A drone's splayed landing legs are tied in pairs by a crossbar, and this piece joins the bar's end to the leg. Yearly need: 480.

Measure along the crossbar's axis from the point where it meets the leg's axis.

- Crossbar: tube 20 mm outside, 16 mm inside, ending 26 mm from the datum. An M4 screw enters it from below, 35 mm from the datum.
- Leg: tube 25 mm outside. It isn't square to the bar: going down, it leans 29.6° outward.
- An M5 screw comes through the leg from outside, square to the leg and 10 mm up it from the datum.

The feet try to spread. That pulls about 300 N along the bar when the loaded aircraft stands; allow 1 kN for a landing. It lives in mud and rain.

The bar pulls on this joint, so I want a long glued plug at one end and a seat that fits the leg at the other.

It is turned from 6061-T6 bar. The plug is 15.8 mm across and 20 mm long, with 0.1 mm a side for adhesive. Its surface is about 990 mm², so 1 kN puts only 1 MPa on the bond. The M4 thread in the plug mainly sets the angle, because the far end must face the slanting leg.

The body is 20 mm across, flush with the crossbar. Its end is notched on the mill to a 25 mm saddle at the leg's 29.6° slant, so the leg can't rock on it. The M5 thread runs square to the leg and 11 mm deep, more than twice the screw's diameter, as it has to hold in aluminium.

The model, in FreeCAD:

```python
"""Crossbar adapter. Bonded into the crossbar, which pulls on it in a landing; the screw clocks it.
Drawn with z along the crossbar toward the leg, whose axis it meets at the origin, and with x pointing down"""

import math
import FreeCAD as App
import Part
from FreeCAD import Vector

PITCH = {3: 0.5, 4: 0.7, 5: 0.8, 6: 1, 8: 1.25}  # ISO 261 coarse
ARM_Z = 549
BEAM_H = 60
FRAME_BOTTOM = ARM_Z - BEAM_H / 2
SKID_D = 25
SKID_SPLAY = 30
SHEET_T = 2
LEG_X, LEG_Z = 361, FRAME_BOTTOM - SHEET_T
SKID_CORNERS = [(426, 157), (386, SKID_D / 2), (252, SKID_D / 2), (130, 111)]  # x and height: knee, heel, toe, arch
CROSSBAR_D = 20
CROSSBAR_WALL = 2
ADAPTER_L, ADAPTER_PLUG, ADAPTER_SCREW_AT, ADAPTER_SCREW_UP = 26, 20, 9, 10


def hole(at, along, d, depth):
    """A drilled hole with a flat floor, begun 0.5 above the surface."""
    return Part.makeCylinder(d / 2, depth + 0.5, at - along * 0.5, along)


def tapped(at, along, size, length):
    """A blind tapped hole, drilled three pitches deeper than its thread."""
    pitch = PITCH[size]
    return [hole(at, along, round(size - pitch + 0.01, 1), length + 3 * pitch), hole(at, along, size, length)]


knee_x, knee_z = SKID_CORNERS[0]
LEG_AXIS = Vector(knee_x - LEG_X, (LEG_Z - knee_z) * math.tan(math.radians(SKID_SPLAY)), knee_z - LEG_Z)
LEG_AXIS.normalize()
ADAPTER_SCREW_WAY = Vector(0, 1, 0) - LEG_AXIS * LEG_AXIS.y  # square to the leg, toward the outside
ADAPTER_SLANT = ADAPTER_SCREW_WAY.getAngle(Vector(0, 1, 0))
ADAPTER_PLUG_D = CROSSBAR_D - 2 * CROSSBAR_WALL - 0.2

leg_way = Vector(math.cos(ADAPTER_SLANT), 0, math.sin(ADAPTER_SLANT))
screw_way = Vector(math.sin(ADAPTER_SLANT), 0, -math.cos(ADAPTER_SLANT))
ADAPTER_SADDLE = hole(leg_way * SKID_D, leg_way * -1, SKID_D, 2 * SKID_D)
ADAPTER_HOLES = [*tapped(leg_way * -ADAPTER_SCREW_UP + screw_way * (SKID_D / 2), screw_way, 5, 11),
                 *tapped(Vector(ADAPTER_PLUG_D / 2, 0, -ADAPTER_L - ADAPTER_SCREW_AT), Vector(-1, 0, 0), 4, 9.5)]

bottom = -ADAPTER_L - ADAPTER_PLUG
plug = Part.makeCylinder(ADAPTER_PLUG_D / 2, ADAPTER_PLUG, Vector(0, 0, bottom))
plug = plug.makeChamfer(0.8, [e for e in plug.Edges if abs(e.CenterOfMass.z - bottom) < 1e-6])
head = Part.makeCylinder(CROSSBAR_D / 2, ADAPTER_L - 8, Vector(0, 0, -ADAPTER_L))

piece = head.fuse(plug).removeSplitter()
for tool in [ADAPTER_SADDLE, *ADAPTER_HOLES]:
    piece = piece.cut(tool)

result = piece.removeSplitter()
Part.show(result)
```
